The toothed belt of a linear axis runs over a fixed drive pulley and an idler. I need the part that holds the idler and lets a fitter set the belt's tension.

It lies on a flat steel face. Datum: the idler's axis, belt direction along x.
- Idler: a bought pulley on a stud with an M5 thread, 5.5 mm long, and a 12 mm shoulder. The stud stands square to the face. Both pulleys are 30 mm across under the belt and have flanges 36 mm across on both sides.
- Face: two M4 threads at x = ±32.
- A fixed block with an M3 jack screw has its face at x = -50. The screw's axis is 3.5 mm above the steel face and pushes away from the drive pulley.
- Moving guide blocks pass 38 mm above and below the axis; the steel ends at x = +58.

The belt is endless, 2500 mm long, and must go on by hand. It pulls the idler with up to 300 N, pretension included, 13.5 mm above the face. The yearly number is 150.

All that is needed is a plate that slides, clamps and offers its end to the jack screw. I cut it by laser from 6 mm aluminium 6061-T6, 90 x 24 mm, then drill and tap the middle hole M5.

Six millimetres takes the whole 5.5 mm thread of the stud. It also puts the jack screw's axis, at 3.5 mm, close to the middle of the plate's end, so the push hardly tips the plate.

The clamp screws pass through slots, 12 x 4.6 mm, at ±32 mm. An M4 screw can move 4 mm each way in them. Each millimetre at the idler takes up 2 mm of belt, so the range is ±8 mm. That is enough to tighten the belt, but not to lift it over the flange of a mounted idler: half a turn over a flange 3 mm high takes π x 3 mm = 9.4 mm of slack, and the belt's teeth take more. So the fitter backs off the jack screw, takes out both clamp screws, lays the belt round the two pulleys with the plate in his hand, and screws the plate down at the slack end of its slots.

The belt's pull tips the plate with 300 N x 10.5 mm = 3.2 N m about its mid-plane. The screws, 64 mm apart, hold that easily. The plate's ends at ±45 mm leave 5 mm to the jack block.

The part in CadQuery (millimetres):

```python
"""Tensioner."""

import cadquery as cq

TENSIONER_L = 90
TENSIONER_W = 24
TENSIONER_T = 6
TENSIONER_SCREWS = [(-32, 0), (32, 0)]

plate = (
    cq.Workplane("XY")
    .box(TENSIONER_L, TENSIONER_W, TENSIONER_T, centered=(True, True, False))
    .edges("|Z")
    .fillet(3)
    .faces(">Z")
    .workplane(origin=(0, 0, 0))
    .hole(2 * 2.5)
    .faces(">Z")
    .workplane(origin=(0, 0, 0))
    .pushPoints(TENSIONER_SCREWS)
    .slot2D(12, 4.6)
    .cutThruAll()
)

result = plate
```
